Two chain pulleys ride on top of a lifting cylinder and raise a hammer at double the cylinder's speed. Design the pulley; we build 120 a year.

From the axis of its 30 mm pin:

- The chain is a leaf chain LH1044. It is about 15 mm high and 23 mm wide over its pins. Its centreline must leave the pulley 55 to 56 mm from the axis on both sides.
- A fixed cover lies 65 mm above the axis.
- Along the pin, 34.3 mm are free between the cylinder's eye and a thrust washer. The chain runs in the middle of that.
- The bearing is a bought composite bush, 30 mm bore, 34 mm outside and 30 mm long, to be pressed in.

At the cylinder's relief pressure each pulley carries 28 kN. It turns at up to 35 rpm, outdoors, and the chain may briefly go slack.

The chain's centreline fixes the tread: at 96 in diameter, half the chain's height on top puts the centreline about 55.5 from the axis. A leaf chain rides on its plate edges, so the tread is a plain cylinder, without teeth.

Slack chain is the danger, so flanges 10 high stand on both sides, 116 across. They pass 7 under the cover. Between them lie 24, which gives the chain about 0.5 of room on each side and keeps it straight.

Overall width is 34 in the 34.3 gap, enough to turn freely without wandering. The flanges are 5 thick, and the corners on their outer faces are broken by 1. The rims' inner corners, beside the chain, are drawn sharp; break them by 0.3 in turning.

I turn it from C45 bar. The plates press on narrow edges, and mild steel would soon be grooved. Under the tread there are 31 of solid steel, so the body itself hardly feels the 28 kN.

The 34 bore has lead-ins for pressing the bush. On 30 x 30 the bush sees 31 MPa, acceptable at this slow speed.

The part in CadQuery (millimetres):

```python
"""Pulley."""

import cadquery as cq

CHAIN_R = 55
CHAIN_D = 14
PULLEY_W = 34
PULLEY_BORE = 34

tread, z = 2 * CHAIN_R - CHAIN_D, PULLEY_W / 2
half = [
    (PULLEY_BORE / 2, z - 1),
    (PULLEY_BORE / 2 + 1, z),
    (tread / 2 + 9, z),
    (tread / 2 + 10, z - 1),
    (tread / 2 + 10, z - 5),
    (tread / 2, z - 5),
]
pulley = (
    cq.Workplane("XZ")
    .polyline(half + [(r, -h) for r, h in half[::-1]])
    .close()
    .revolve(360, (0, 0), (0, 1))
)

result = pulley
```
